A field robot's electronics, giving off 50 W, need a rainproof housing that hangs under the roof and is serviced from below; 12 a year. Inside goes a 380 x 270 mm chassis with units 50 mm high, 6 mm under the top on posts at (±178, ±123) mm from the middle, and the top bolts to a beam with M8 at (±130, 92 to the rear). Heights are measured down from the top: the rear wall takes M16 connectors at ±40, ±74, ±108 and ±142 and M8 antennas at ±168, all at 76, and the right wall M16 at 55 and 90 ahead of the middle, also at 76. In front sit a 22 mm stop button (-92, 42), a breaker with a 56 x 26 mm body (-12, 32) and M4 screws 38 either side, M8 lamps (58, 38 and 68), an M16 socket (102, 44) and M5 hanger bolts (±182, 30). A separate lid closes the underside on a foam gasket, and is screwed to the same posts as the chassis.

Rain comes from above and the fitter from below, so the box is a tray turned upside down. Its top is closed apart from holes that bolts and posts fill, and the whole underside opens.

It is 400 x 290 mm, which leaves 8 mm round the chassis inside the walls. The depth is 120 mm: chassis and tallest unit end 60 mm down, and the rest is for plugs and wiring at the level of the connectors.

I cut it by laser from 2 mm aluminium sheet and fold four walls. A moulded housing would need a tool for 12 pieces a year, and plastic would keep in the 50 W that the metal top can lead away. The empty box weighs about 1.5 kg. Front and rear walls cover the edges of the side walls, with a 0.4 mm seam. The corners are open at the bends, and are sealed at assembly.

All holes are cut in the flat, so they cost little. Cut edges are brushed to a 0.3 mm break before the powder coat.

The model, in CadQuery:

```python
"""Control box."""

import cadquery as cq

CLEAR = {3: 3.4, 4: 4.5, 5: 5.5, 6: 6.6, 8: 9, 10: 11}
LIGHT_SHEET = 2
BEND_RADIUS = {LIGHT_SHEET: 2}  # inside
EDGE_BREAK = 0.3  # brushed onto the sheet's cut edges
LEG_Y = -553
BOX = (400, 290, 120)
BOX_Y = -645
SEAM = 0.4
BOX_FEET_X = 130
HANGER_X = 182
HANGER_BOLT = -30
STOP_AT = (-92, -42)
BREAKER_AT = (-12, -32)
BREAKER_BODY = (56, 26, 45)
BREAKER_SCREWS = 38
SOCKET_AT, LAMPS_AT = (102, -44), ((58, -38), (58, -68))
REAR_PORTS = {"left wheel": -142, "left pod": -108, "service": -74, "vent": -40, "plus": 40, "minus": 74, "right pod": 108, "right wheel": 142}
SIDE_PORTS = {"mast": -55, "aerial": -90}
PORT_Z = -76
ANTENNA_X = 168
GLAND_HOLE, STOP_HOLE, SMALL_HOLE, STANDOFF_HOLE = 16.4, 22.5, 8.4, 7.1  # M16 x 1.5 glands, 22 mm push button
LID_POSTS = (178, 123)


def corners(x, y):
    return [(x, y), (-x, y), (-x, -y), (x, -y)]


def tray(width, length, depth):
    """A folded tray that hangs from z = 0."""
    t = LIGHT_SHEET
    radius = BEND_RADIUS[t]
    base = cq.Workplane("XY", origin=(0, 0, -depth))
    low = (True, True, False)
    outside = base.box(width, length, depth, centered=low).faces(">Z").edges().fillet(radius + t)
    inside = base.box(width - 2 * t, length - 2 * t, depth - t, centered=low).faces(">Z").edges().fillet(radius)
    # corner reliefs at the bends, and the seams below them
    reliefs = (
        cq.Workplane("XY", origin=(0, 0, -3 * t))
        .rarray(width - 3 * t, length - 3 * t, 2, 2)
        .box(3 * t, 3 * t, 3 * t, centered=low)
    )
    seams = base.rarray(width - t, length - 2 * t - SEAM, 2, 2).box(t, SEAM, depth, centered=low)
    return outside.cut(inside).cut(reliefs).cut(seams)


def break_edges(sheet, t, size):
    """Chamfers a tray's cut edges on both faces, leaving out the edges across the sheet and the bend lines."""
    left_out = (t, BOX[0] - 6 * t, BOX[1] - 6 * t)
    return sheet.edges().filter(lambda e: all(abs(e.Length() - n) > 0.01 for n in left_out)).chamfer(size)


top = cq.Workplane("XY")
front = cq.Workplane("XZ", origin=(0, -BOX[1] / 2, 0))
rear = cq.Workplane("ZX", origin=(0, BOX[1] / 2, 0))
side_wall = cq.Workplane("YZ", origin=(BOX[0] / 2, 0, 0))

BOX_FEET = [(side * BOX_FEET_X, LEG_Y - BOX_Y) for side in (-1, 1)]
HANGER_SEATS = [(side * HANGER_X, HANGER_BOLT) for side in (-1, 1)]
BREAKER_SEATS = [(BREAKER_AT[0] + side * BREAKER_SCREWS, BREAKER_AT[1]) for side in (-1, 1)]

t = LIGHT_SHEET
box = break_edges(tray(*BOX), t, EDGE_BREAK)

box = (
    box.copyWorkplane(top)
    .pushPoints(BOX_FEET)
    .hole(CLEAR[8], t)
    .pushPoints(corners(*LID_POSTS))
    .hole(STANDOFF_HOLE, t)
)
box = (
    box.copyWorkplane(rear)
    .pushPoints([(PORT_Z, x) for x in REAR_PORTS.values()])
    .hole(GLAND_HOLE, t)
    .pushPoints([(PORT_Z, side * ANTENNA_X) for side in (-1, 1)])
    .hole(SMALL_HOLE, t)
)
box = (
    box.copyWorkplane(side_wall)
    .pushPoints([(y, PORT_Z) for y in SIDE_PORTS.values()])
    .hole(GLAND_HOLE, t)
)
box = (
    box.copyWorkplane(front)
    .pushPoints([SOCKET_AT])
    .hole(GLAND_HOLE, t)
    .pushPoints(LAMPS_AT)
    .hole(SMALL_HOLE, t)
    .pushPoints([STOP_AT])
    .hole(STOP_HOLE, t)
    .pushPoints(HANGER_SEATS)
    .hole(CLEAR[5], t)
    .pushPoints(BREAKER_SEATS)
    .hole(CLEAR[4], t)
)
breaker_window = (
    front.pushPoints([BREAKER_AT])
    .rect(BREAKER_BODY[0] + 1, BREAKER_BODY[1] + 1)
    .extrude(-t)
    .edges("|Y")
    .fillet(1)
)

result = box.cut(breaker_window)
```
